Inside the lid of a coffee press, one part has to rest on the glass, guide the plunger's 5 mm rod and hold back stray grounds at the spout, or cover the spout when the lid is turned. Heights are from the glass rim, whose rounded edge crests at 46.9 mm radius above a 91 ±0.5 mm bore. The spout opens into that bore over about 34 mm at the rim and down to 16 mm below it. Over the part goes a steel cap with an 11.92 mm centre hole; inside, the cap is 100.6 mm wide, domed to a 169.5 mm radius with its crown at 15.9 mm, and its edge is curled inward below 3.4 mm. The knob lands at 19.4 mm above the rim with up to 40 N, a 9 mm collar on the rod stops at 16 mm below, and the raised filter comes to 35 mm below. It meets steam and coffee at 96 °C; 200,000 a year.

So many duties in one piece point to a moulding, in food-grade polypropylene with walls of about 1.6 mm. The neck, at 3.2 mm, and the rim, at up to 3.9 mm, are thicker: they cool last and may sink. The gate sits on the rim, which is thus packed for as long as the gate stays open; the neck is fed through the thinner dome, which freezes first, so it may still sink. The outside follows the cap's inside, so the cap is backed everywhere but at one small flat, sunk 0.7 mm to keep the gate's stub off the steel. The neck is 0.08 mm tight in the cap's hole. Sinking could use that up, so the neck must be measured on the first mouldings and, if it is small, its cavity in the mould bored out to suit.

The guide runs from the knob's landing to the collar's stop, 35.4 mm. Its bore is 5.25 mm at the middle and opens by half a degree both ways, for the core pins.

The skirt is 88.5 mm across, which leaves 1 mm a side in the smallest glass, and hangs 18 mm deep. Over a width of 48 mm it deepens to 23.5 mm, still well above the raised filter. There, 23 slots, 1 mm wide at 2 mm pitch, give about 365 mm² for pouring; one slide in the mould forms them. The groove between skirt and ledge is open downward, so it rinses and drains.

CAD program (CadQuery, mm):

```python
"""Lid liner. The strainer faces -X, the gate's flat +X."""

import cadquery as cq
from math import cos, pi, radians, sin, sqrt, tan

DRAFT = 1
CAP_D, CAP_H, CAP_T, DOME_R, SHOULDER_R, CURL_R, CURL = 101.5, 16.4, 0.46, 170, 7, 3, 55
WAIST_Z = CAP_H - DOME_R + sqrt((DOME_R - SHOULDER_R) ** 2 - (CAP_D / 2 - SHOULDER_R) ** 2)
LINER_T, LINER_R = 1.6, CAP_D / 2 - CAP_T  # the liner lies against the inside of the cap
GATE_SINK = 0.7  # a flat on its rim keeps the gate's vestige off the cap; the curl closes on the liner below it
GATE_X = LINER_R - GATE_SINK
LEDGE_R, GROOVE_H = 46.4, 7.5  # the ledge rests on the glass; an open groove parts it from the skirt
SKIRT_D, SKIRT_H, LOBE_W, LOBE_H = 88.5, 18, 48, 5.5
SLOTS, SLOT_W, SLOT_PITCH, SLOT_BORDER = 23, 1, 2, 2.5
NECK_D, NECK_TOP, NECK_EDGE_R = 12, 19.4, 1
GUIDE_D, GUIDE_BORE, GUIDE_DOWN = 8.2, 5.25, 16


def cap_line():
    """Inside of the cap: ends of the dome, the shoulder, and the edge that is curled tight under the liner's rim."""
    dome = under_cap((DOME_R - CAP_T) * (CAP_D / 2 - SHOULDER_R) / (DOME_R - SHOULDER_R))
    shoulder = (LINER_R, WAIST_Z)
    r, angle = CURL_R - CAP_T, radians(CURL)
    curl = (LINER_R - r * (1 - cos(angle)), WAIST_Z - r * sin(angle))
    return dome, shoulder, curl


def lobe_depth(y):
    """How far the skirt hangs under the rim, y from the middle of the strainer."""
    return SKIRT_H + LOBE_H * (1 + cos(2 * pi * y / LOBE_W)) / 2


def strainer_slots():
    slots = cq.Workplane("YZ")
    for k in range(SLOTS):
        y = (k - (SLOTS - 1) / 2) * SLOT_PITCH
        slots = slots.moveTo(y, -lobe_depth(y) / 2).rect(SLOT_W, lobe_depth(y) - 2 * SLOT_BORDER)
    core = cq.Workplane("XY").cylinder(4 * SKIRT_H, SKIRT_D / 2 - 2 * LINER_T)
    return slots.extrude(-SKIRT_D).cut(core)


def under_cap(r, depth=0):
    """The point at that radius, so deep under the inside of the cap's dome."""
    return r, CAP_H - DOME_R + sqrt((DOME_R - CAP_T - depth) ** 2 - r ** 2)


r, deep = SKIRT_D / 2, SKIRT_H + LOBE_H + 1
lean, slope = tan(radians(0.7 * DRAFT)), tan(radians(DRAFT / 2))
neck, guide, bore, middle = NECK_D / 2, GUIDE_D / 2, GUIDE_BORE / 2, (NECK_TOP - GUIDE_DOWN) / 2
mouth, inside = bore + (NECK_TOP - middle) * slope, r - LINER_T - deep * lean
eaves, hub = under_cap(inside - 0.3, LINER_T), under_cap(guide + 0.3, LINER_T)
groove = [(r + GROOVE_H * lean, GROOVE_H), (LEDGE_R - GROOVE_H * lean, GROOVE_H)]
dome, shoulder, curl = cap_line()

outline = (
    cq.Workplane("XY")
    .moveTo(*under_cap(neck))
    .threePointArc(under_cap((neck + dome[0]) / 2), dome)
    .tangentArcPoint(shoulder, relative=False)
    .tangentArcPoint(curl, relative=False)
    .lineTo(LINER_R - 2, 0)
    .lineTo(LEDGE_R, 0)
    .lineTo(*groove[1])
    .lineTo(*groove[0])
    .lineTo(r - deep * lean, -deep)
    .lineTo(r - LINER_T, -deep)
    .lineTo(*eaves)
    .threePointArc(under_cap((eaves[0] + hub[0]) / 2, LINER_T), hub)
    .lineTo(guide, -GUIDE_DOWN)
    .lineTo(mouth, -GUIDE_DOWN)
    .lineTo(bore, middle)
    .lineTo(mouth, NECK_TOP)
    .lineTo(neck - 0.1, NECK_TOP)
    .close()
)
section = cq.Sketch().face(outline.val())
for corner, radius in [(c, 0.6) for c in (eaves, hub, *groove)] + [((neck, NECK_TOP), NECK_EDGE_R)]:
    section = section.vertices(cq.selectors.NearestToPointSelector((*corner, 0))).fillet(radius).reset()
liner = cq.Workplane("XZ").placeSketch(section).revolve(360, (0, 0, 0), (0, 1, 0))

below_lobe = (
    cq.Workplane("YZ")
    .spline(
        [(-LOBE_W / 2, -SKIRT_H), (0, -lobe_depth(0)), (LOBE_W / 2, -SKIRT_H)],
        tangents=[(1, 0)] * 3,
    )
    .lineTo(CAP_D, -SKIRT_H)
    .lineTo(CAP_D, -2 * deep)
    .lineTo(-CAP_D, -2 * deep)
    .lineTo(-CAP_D, -SKIRT_H)
    .close()
    .extrude(-CAP_D)
)
below_skirt = cq.Workplane("XY", origin=(0, 0, -SKIRT_H - deep)).box(
    CAP_D, 2 * CAP_D, deep, centered=(False, True, False)
)
liner = liner.cut(below_lobe).cut(below_skirt).cut(strainer_slots())

gate_edge = GATE_X - CAP_H * tan(radians(DRAFT))
gate_flat = (
    cq.Workplane("XZ")
    .polyline([
        (GATE_X, WAIST_Z),
        (gate_edge, WAIST_Z + CAP_H),
        (CAP_D, WAIST_Z + CAP_H),
        (CAP_D, WAIST_Z - CAP_H),
        (gate_edge, WAIST_Z - CAP_H),
    ])
    .close()
    .extrude(CAP_D, both=True)
)

result = liner.cut(gate_flat)
```
